Before anyone works under the raised deck of our scissor lift, it must be blocked mechanically. Design a prop that swings by hand into the path of the arm's sliding lower end. There is one on each side.

It turns on an M10 bolt that runs lengthwise through the middle of a 30 mm square cross bar. Measure from the bolt's axis and the bar's front face. The arm is 15 mm thick, and its round end, of 18 mm radius, is centred 33 mm outboard and 34.5 mm above the bolt. At full height its nose stops 40 mm in front of the bar. As the deck sinks, the nose moves toward the bar, with 1.1 mm of sinking for each millimetre. The deck may settle 50 mm at most.

Stowed, the prop must leave the arm's path free. A channel begins 49 mm outboard of the bolt. Each prop must hold 3.2 kN.

The arm's end should meet solid steel that is backed by the bar, so the prop is a thick flat link lying against the bar's front face. At 15 mm thick it catches the nose after 25 mm of travel, and the deck settles about 28 mm. The thickness is a stock plate in S355, laser-cut, with both holes drilled in a jig.

The link measures 48 mm between the centres of its rounded ends and is 28 mm wide. Swung 44° outward, its far end sits squarely behind the arm's end and stays just clear of the channel. Swung 44° inward, it is out of the way.

A 6 mm spring pin, pressed in 25 mm from the bolt, lies on the bar's top at both ends of the swing. One pin therefore sets both positions. Its hole is the weakest section: 3,200 N × 23 mm over 825 mm³ gives 89 MPa.

The pivot hole is 10.2 mm, a close fit on the bolt, so the prop doesn't wobble.

The model, in CadQuery:

```python
"""Service prop. About its pivot."""

import cadquery as cq

PROP_L = 48
PROP_W = 28
PROP_T = 15
PROP_HOLE = 10.2
PEG = 6
PEG_AT = 25


result = (
    cq.Workplane("XY")
    .center(PROP_L / 2, 0)
    .slot2D(PROP_L + PROP_W, PROP_W)
    .extrude(PROP_T / 2, both=True)
    .cut(cq.Workplane("XY").circle(PROP_HOLE / 2).extrude(PROP_T, both=True))
    .cut(cq.Workplane("XY").center(PEG_AT, 0).circle(PEG / 2).extrude(PROP_T, both=True))
)
```
